An aluminium piston must not touch its anodised bore. A ring in a groove round the piston has to guide it.

- Bore: 16 mm.
- Piston: 15.6 mm across, in one piece. Its groove has a root of 14 mm and a width of 3 mm.
- The ring goes on over the piston's end by hand, without a tool.
- Side load up to 110 N, at about 50 mm/s over a 4.5 mm stroke.
- A separate seal holds the pressure, so the ring need not be tight.
- Greased once, dry air, millions of strokes.
- 20,000 a year.

Acetal slides well on an anodised surface with one greasing, and moulding gives the ring its size without machining.

It has to pass a 15.6 mm piston and end on a 14 mm root, so it is split. The 1.2 mm gap lets it spring open, and leaves room for the plastic to grow when warm. No pressure has to be held here, so a plain straight gap is enough.

The outside is 15.86 mm. The ring stands 0.13 mm proud of the piston and has 0.07 mm to the bore on each side, so it touches first. It is 2.8 mm wide in the 3 mm groove and can't bind. The side load presses with 110 / (2.8 × 15.86) = 2.5 MPa, which is light for acetal. The gate lies opposite the gap.

CAD program (build123d, mm):

```python
"""Wear ring."""

from build123d import *

WEAR_GROOVE_D = 14
WEAR_RING_D, WEAR_RING_W, WEAR_RING_GAP = 15.86, 2.8, 1.2
d = WEAR_RING_D
bore = WEAR_GROOVE_D
length = WEAR_RING_W
gap = WEAR_RING_GAP

with BuildPart() as band:
    with BuildSketch():
        Circle(d / 2)
        Circle(bore / 2, mode=Mode.SUBTRACT)
        Rectangle(d, gap, align=(Align.MAX, Align.CENTER), mode=Mode.SUBTRACT)
    extrude(amount=length)

result = band.part
```
